Cooling water leaves the cold baffle of a diffusion pump through its wall and must be led to the coil wound round the body. Design the tube between them.

Put the origin on the pump's axis at the height of the wall port, x outward along the port, y to the left and z up. The tube starts at (69.5, −8.5, 0), heading along +x. It ends at (62.2, −53.1, −1.6), heading 156° clockwise from x as seen from above. Each end enters a sleeve of 6.1 mm bore by 3.5 mm. The coil's turns on the body reach 69.6 mm from the axis; stay outside them.

Water is at up to 4 bar, 60 l/h at most, and the passage should be 4 mm or more. The joints are made in a vacuum furnace. Our bender needs 9.5 mm of straight to grip before a tight bend. 400 a year.

Two bends in one plane make the whole path. The tube runs 10 mm straight out, enough for the bender's grip. It turns 104° at 12 mm radius, then 52° more in a wide 40 mm sweep, and ends with 7 mm of straight. Half of that last straight enters the sleeve.

The bend plane is tipped 2° about the port's line, which drops the far end by 44.6 × sin 2° = 1.6 mm to meet the coil. From the first bend on, the tube stays about 7 mm or more outside the coil's turns.

The tube is 6 × 0.6 mm 304L, bent by CNC. Its 4.8 mm bore keeps the passage open, and 4 bar stresses the wall by only 0.4 × 6 / 1.2 = 2 MPa. The tight radius is two tube diameters. Low-carbon steel suits the slow cooling after the sleeves are brazed.

The model, in OpenSCAD:

```openscad
// Water link, modelled where it sits on the pump: the brief's origin lies here at z = 270,
// and its x axis points 48 degrees clockwise from x as seen from above.

$fn = 96;

BULGE_R = 63.5;
PIPE_D = 6;
PIPE_WALL = 0.6;
PIPE_BEND = 12;
PORT_Z = 270;
PORT_BEARING = -48;
PORT_PITCH = 17;
SLEEVE_GAP = 1;
SLEEVE_X = 69;  // the port sleeves stand 2 clear of the wall, so that a water joint can leak only to the room
LINK_TILT = 2;
LINK_STUB = 16;
LINK_BENDS = [[PIPE_BEND, 104], [40, 52]];  // radius, angle
LINK_END = 7;
eps = 0.01;

// A straight rod along +x.
module rod(d, length) {
    rotate([0, 90, 0]) cylinder(d = d, h = length);
}

// The bends from number i on, then the straight end; each piece runs eps into the next.
module bends(d, over, i = 0) {
    if (i < len(LINK_BENDS)) {
        radius = LINK_BENDS[i][0];
        angle = LINK_BENDS[i][1];
        lap = eps / radius * 180 / PI;
        translate([0, -radius, 0]) {
            rotate(90 - angle - lap)
                rotate_extrude(angle = angle + lap, $fn = 192)
                    translate([radius, 0]) circle(d = d, $fn = 96);
            rotate(-angle) translate([0, radius, 0]) bends(d, over, i + 1);
        }
    } else {
        rod(d, LINK_END + over);
    }
}

// A solid rod along the link's path, longer by over at both ends.
module link_path(d, over = 0) {
    start = SLEEVE_X + SLEEVE_GAP / 2;
    bend_x = BULGE_R + LINK_STUB;
    translate([start - over, 0, 0]) rod(d, bend_x - start + over + eps);
    translate([bend_x, 0, 0]) bends(d, over);
}

translate([0, 0, PORT_Z])
    rotate(PORT_BEARING)
        translate([0, -PORT_PITCH / 2, 0])
            rotate([LINK_TILT, 0, 0])
                difference() {
                    link_path(PIPE_D);
                    link_path(PIPE_D - 2 * PIPE_WALL, eps);
                }
```
